Both shaft seals of a wafer spin dryer run on this part, which turns with a 24 mm motor shaft at 2,800 rpm and is wetted by rinse water at its front end. Measured from the shaft's 30 mm shoulder, a drive hub clamps it from 28.25 mm in front and seals on its end with a 33 × 2 O-ring; a rubber lip seal for a 40 mm shaft covers 20.3 to 27.3 mm, and a ferrofluid seal of 40.5 mm bore, whose magnetic circuit has to close through the part, covers 0.9 to 10.9 mm. It is slid on from the front with the lip seal already in place, the torque goes through a key in the hub, and the yearly need is 300.

The two seals ask for different things of one surface: the lip wants it hard and smooth, the ferrofluid wants it magnetic, and the water wants it stainless. 17-4PH is magnetic and stainless, while 316L is soft and barely magnetic. But even aged hard, 17-4PH reaches only some 40 to 45 HRC, and above 4 m/s a lip wants 55. Before the sleeve is made, it must be given hard chrome under the lip: 0.05 mm thick, in a recess as deep, from 16 mm in front of the shoulder to the front end. The model still lacks both the chrome and its recess. Under the ferrofluid seal the steel stays bare.

- The sleeve is turned from bar, then ground on its 40 mm outside after ageing and chroming. The lip rubs there at π × 0.04 × 2,800 / 60 = 5.9 m/s.
- As a separate sleeve it can be replaced when the lip has worn a track, and the motor's shaft stays as bought.
- The rear end tapers, to spread the lip instead of cutting it on the way in. For a 40 mm shaft it should start at about 37 mm, and slope by 30° at most. A taper of only 0.8 mm in radius over 2 mm would start at 38.4 mm, which is about the size of the free lip; so it has 1.5 mm in radius over 2.6 mm, and starts at 37 mm. That still leaves 8.3 of the ferrofluid seal's 10 mm over the full diameter.
- The front end is flat and square out to 40 mm, as the hub's O-ring seals on it.
- A 0.5 mm chamfer in the rear of the bore clears the corner at the shaft's shoulder.

The model, in build123d:

```python
"""Shaft spacer. Both seals run on it: it is magnetic for the ferrofluid, and must be given hard chrome for the lip."""

from build123d import *

LEAD_IN = 0.5
BOWL_DEPTH = 280
BACK_T = 6.35
BACK_Z = -BOWL_DEPTH - BACK_T
MOUNT_T = 25.4
MOTOR_Z = BACK_Z - MOUNT_T
MOTOR_PILOT_H = 3.5
SHAFT_D = 24
SHOULDER_H = MOTOR_PILOT_H + 1  # the shaft's shoulder keeps the spacer off the motor's case
SHOULDER_Z = MOTOR_Z + SHOULDER_H
SPACER_D = 40
HUB_Z = -279


def outline(points, plane=Plane.XY):
    """A sketch through points (u, v) or (u, v, corner radius)."""
    with BuildSketch(plane) as sketch:
        Polygon(*[p[:2] for p in points], align=None)
        for p in points:
            if len(p) > 2:
                fillet(sketch.vertices().sort_by_distance((*p[:2], 0))[0], p[2])
    return sketch.sketch


def turned(points, mode=Mode.ADD):
    """Revolves a section (r, z) about z."""
    revolve(outline(points, Plane.XZ), Axis.Z, mode=mode)


SPACER_L = HUB_Z - SHOULDER_Z

r, inner = SPACER_D / 2, SHAFT_D / 2
with BuildPart() as p:
    turned([(inner, LEAD_IN), (inner + LEAD_IN, 0), (r - 1.5, 0), (r, 2.6), (r, SPACER_L), (inner, SPACER_L)])  # the taper spreads the lip

result = p.part
```
